Two modules sit belly to belly in a receptacle, and this part lies between them. It guides both bellies, grounds them and latches both modules. Yearly need: 300,000.

Take the mouth as x = 0, counted rearward, and the middle between the ports as z = 0.

- Belly planes: z ±3.3. Modules float 0.4 mm off them.
- Latch post on each belly: 2.65 wide, 2.6 long, 0.65 high, front face at x 2.5 when seated. The module's own slider frees it by pressing the latch inward; both ports may do so at once.
- Side walls: 14.0 apart, 0.25 thick, with slits 0.55 high at z ±3.1. Upper: x 7.75 (1.6 long) and 28.55 (2.2). Lower: 11.95 and 32.95 (2.2). Both levels: 2.8 (1.5). One wall can be closed after fitting.
- Connector noses begin at x 38.4.
- EMI springs: one on each side wall, hemmed over its front rim, which is notched 0.175 deep for it. Outside, it spans the wall to x 6.8, over the front slits; inside, its hem reaches x 0.71 and stands 0.11 off the wall.

A latched module may be pulled out with 90 N.

One strip of 0.4 mm nickel silver, stamped and folded about a narrow front wall, makes both decks. The 5.8 mm between them takes both latches bent at once.

Each latch is a tongue 18.5 mm long and 5.1 wide. Its crest stands 0.53 into the port, more than the 0.4 of float, so it always reaches the belly. Clearing the post takes about 1.25 mm of travel, which strains it by 3 x 0.4 x 1.25 / (2 x 18.5²) = 0.22%. The pointed hole has a straight front edge to hold the post.

At 90 N the 0.86 mm² beside the hole carries 105 MPa of tension. Bending in the ramp adds to that, so first samples need a pull test.

Two grounding fingers flank each latch, and a comb of five stands at the rear. Four tabs a side go through the slits straight and are then bent down; the front keys stay flush.

The part in FreeCAD (millimetres):

```python
"""Latch divider. Two decks with their latches, joined by the front wall, about their middle plane. The mouth lies at x = 0, and x is negative behind it. The tabs are bent down in the shell."""

import math

import FreeCAD as App
import Part
from FreeCAD import Vector

T = 0.25
PORT_W = 14
PORT_H = 8.95
HEIGHT = 25
PLAY, CLEAR = 0.05, 0.15
INNER, OUTER, MID = PORT_W / 2, PORT_W / 2 + T, HEIGHT / 2
DECK = MID - T - PORT_H  # from the middle to the belly plane of each port
DECK_T, DECK_R = 0.4, 0.35  # thicker than the shell, for a pull of 90 N on a latch
DECK_L = 37.5
TABS = [(-7.8, 1.4, 1), (-28.6, 2, 1), (-12, 2, -1), (-33, 2, -1)]  # x, width, upper or lower deck
KEYS = [(-2.85, 1.3, level) for level in (1, -1)]  # flush tabs under the EMI springs
TAB_L = 1.7
TAB_LEAN = 0.13
LATCH_W, LATCH_BAR, SLOT = 5.1, 2.9, 0.45  # bar: what its windows leave of the front wall
WIPER_Y, WIPER_W, WIPER_BAR = 5.05, 1, 3.8  # grounding fingers beside the latch
LATCH_RISE, WIPER_RISE = 0.55, 0.65  # at the crests: more than the 0.4 of play that a module has in its port
RAMP_L, COMB_RAMP_L = 7, 2  # each tongue lies flush in its deck, and only so much of its end rises into the port
LIP_X, LIP_L, LIP_DROP = -1.7, 0.65, 0.75  # the module's belly rides on the crest, so its post meets the lip above its edge
LATCH_L, WIPER_L, RAMP_R = 18.5, 12.5, 3  # long enough to stay under 0.3% of strain
BOSS_X = -2.5
BOSS_W = 2.65
BOSS_L = 2.6
COMB_COUNT, COMB_CREST, COMB_RISE = 5, -36.3, 0.55  # rear grounding fingers, where the card holds the belly within 0.2 of the deck
LATCH_ROOT, WIPER_ROOT, COMB_ROOT = LIP_X - LATCH_L, LIP_X - WIPER_L, COMB_CREST + WIPER_L
LATCH_HOLE_X = BOSS_X + 2 * PLAY
SPRING_T = 0.05
HEM_L = 0.55
RIM = T / 2 + SPRING_T  # the rim is notched so deep, and the hems end flush with the mouth

XZ = App.Rotation(Vector(1, 0, 0), 90)
YZ = App.Rotation(Vector(0, 1, 0), Vector(0, 0, 1), Vector(1, 0, 0))


def outline(plane, depth, *corners):
    """A closed profile through (u, v) or (u, v, corner radius), extruded by depth to each side of a placement's plane."""
    points = [Vector(c[0], c[1], -depth) for c in corners]
    bends = []
    for i, (corner, point) in enumerate(zip(corners, points)):
        radius = corner[2] if len(corner) > 2 else 0
        back = (points[i - 1] - point).normalize()
        ahead = (points[(i + 1) % len(points)] - point).normalize()
        half = back.getAngle(ahead) / 2
        reach = radius / math.tan(half)
        middle = point + (back + ahead).normalize() * (radius / math.sin(half) - radius)
        bends.append((radius, point + back * reach, middle, point + ahead * reach))
    edges = []
    for i, (radius, start, middle, end) in enumerate(bends):
        edges.append(Part.LineSegment(bends[i - 1][3], start).toShape())
        if radius:
            edges.append(Part.Arc(start, middle, end).toShape())
    solid = Part.Face(Part.Wire(edges)).extrude(Vector(0, 0, 2 * depth))
    solid.Placement = plane
    return solid


def strip(plane, depth, thickness, *corners):
    """A bent strip from the middle line of its section; a corner's radius is the inside one."""
    points = [Vector(c[0], c[1], 0) for c in corners]
    normals = [Vector(a.y - b.y, b.x - a.x, 0).normalize() for a, b in zip(points, points[1:])]
    left, right = [], []
    for corner, point, m, n in zip(corners, points, normals[:1] + normals, normals + normals[-1:]):
        offset = (m + n) * (thickness / 2 / (1 + m.dot(n)))
        radii = (0, 0)
        if len(corner) > 2:
            radii = (corner[2], corner[2] + thickness)
            if m.cross(n).z < 0:
                radii = radii[::-1]
        a, b = point + offset, point - offset
        left.append((a.x, a.y, radii[0]))
        right.append((b.x, b.y, radii[1]))
    return outline(plane, depth, *left, *reversed(right))


t, deck, edge, comb_w = DECK_T, DECK - DECK_T / 2, INNER - SPRING_T - PLAY, COMB_COUNT * (WIPER_W + SLOT) + SLOT
tongues = [(0, LATCH_W, LATCH_ROOT, LATCH_RISE, LATCH_BAR)] + [(y, WIPER_W, WIPER_ROOT, WIPER_RISE, WIPER_BAR) for y in (-WIPER_Y, WIPER_Y)]
divider = strip(App.Placement(Vector(0, 0, 0), XZ), edge, t, (-DECK_L, deck), (-t / 2, deck, DECK_R), (-t / 2, 0))
for y, width, root, rise, bar in tongues:  # a flush arm, a ramp up to the crest, and a lead-in lip
    window = Part.makeBox(SLOT - root, width + 2 * SLOT, DECK, Vector(root - SLOT, y - width / 2 - SLOT, bar / 2))
    window = window.multiFuse(
        [Part.makeCylinder(SLOT / 2, DECK, Vector(root - SLOT, y + s * (width + SLOT) / 2, bar / 2)) for s in (-1, 1)]
    )
    tongue = strip(
        App.Placement(Vector(0, y, 0), XZ),
        width / 2,
        t,
        (root - SLOT, deck),
        (LIP_X - RAMP_L, deck, RAMP_R),
        (LIP_X, deck + rise, DECK_R),
        (LIP_X + LIP_L, deck + rise - LIP_DROP),
    )
    divider = divider.cut(window).fuse(tongue)
divider = divider.removeSplitter()

# the latch's window and its lip have round corners
round_edges = []
for e in divider.Edges:
    if abs(e.Length - t) < 0.001:
        center = e.CenterOfMass
        in_window = abs(center.z - LATCH_BAR / 2) < 0.001
        on_lip = LIP_X < center.x < -t and abs(center.y) < LATCH_W / 2 + 0.001
        if in_window or on_lip:
            round_edges.append(e)
divider = divider.makeFillet(SLOT, round_edges)

slope = App.Placement(
    Vector(LIP_X, 0, deck + LATCH_RISE),
    App.Rotation(Vector(RAMP_L, 0, LATCH_RISE), Vector(0, 1, 0), Vector(-LATCH_RISE, 0, RAMP_L)),
)
half, length = BOSS_W / 2 + CLEAR, LATCH_HOLE_X - BOSS_X + BOSS_L
front = LATCH_HOLE_X - LIP_X
hole = outline(  # the pointed hole for the module's post
    slope,
    t,
    (front, -half, CLEAR),
    (front, half, CLEAR),
    (front - length, half, T),
    (front - length - half, 0, T),
    (front - length, -half, T),
)
divider = divider.cut(hole)

# room for the comb and for the springs' hems
comb_room = Part.makeBox(COMB_ROOT + SLOT + DECK_L, comb_w, DECK, Vector(-DECK_L, -comb_w / 2, 0))
comb_room = comb_room.multiFuse(
    [
        Part.makeCylinder(SLOT / 2, DECK, Vector(COMB_ROOT + SLOT, (i - COMB_COUNT / 2) * (WIPER_W + SLOT), 0))
        for i in range(COMB_COUNT + 1)
    ]
)
divider = divider.cut(comb_room)
hem_room_l = RIM + HEM_L + SLOT
for y in (-edge, edge - CLEAR):
    divider = divider.cut(Part.makeBox(hem_room_l, CLEAR, DECK, Vector(-hem_room_l, y, 0)))
for i in range(COMB_COUNT):
    finger = strip(
        App.Placement(Vector(0, (i - (COMB_COUNT - 1) / 2) * (WIPER_W + SLOT), 0), XZ),
        WIPER_W / 2,
        t,
        (COMB_ROOT + SLOT, deck),
        (COMB_CREST + COMB_RAMP_L, deck, RAMP_R),
        (COMB_CREST, deck + COMB_RISE, DECK_R),
        (-DECK_L, deck),
    )
    divider = divider.fuse(finger)
divider = divider.removeSplitter()
divider = divider.fuse(divider.mirror(Vector(0, 0, 0), Vector(0, 0, 1)))

for x, width, level in KEYS:
    for y in (-OUTER, edge):
        key = Part.makeBox(width, OUTER - edge, t, Vector(x - width / 2, y, level * deck - t / 2))
        divider = divider.fuse(key)
for x, width, level in TABS:
    for s in (-1, 1):
        tab = strip(
            App.Placement(Vector(x, 0, level * deck), YZ),
            width / 2,
            t,
            (s * edge, 0),
            (s * (OUTER + t / 2 + TAB_LEAN), 0, DECK_R),
            (s * (OUTER + t / 2), -TAB_L),  # its tip bears on the wall
        )
        divider = divider.fuse(tab)

result = divider.removeSplitter()
Part.show(result)
```
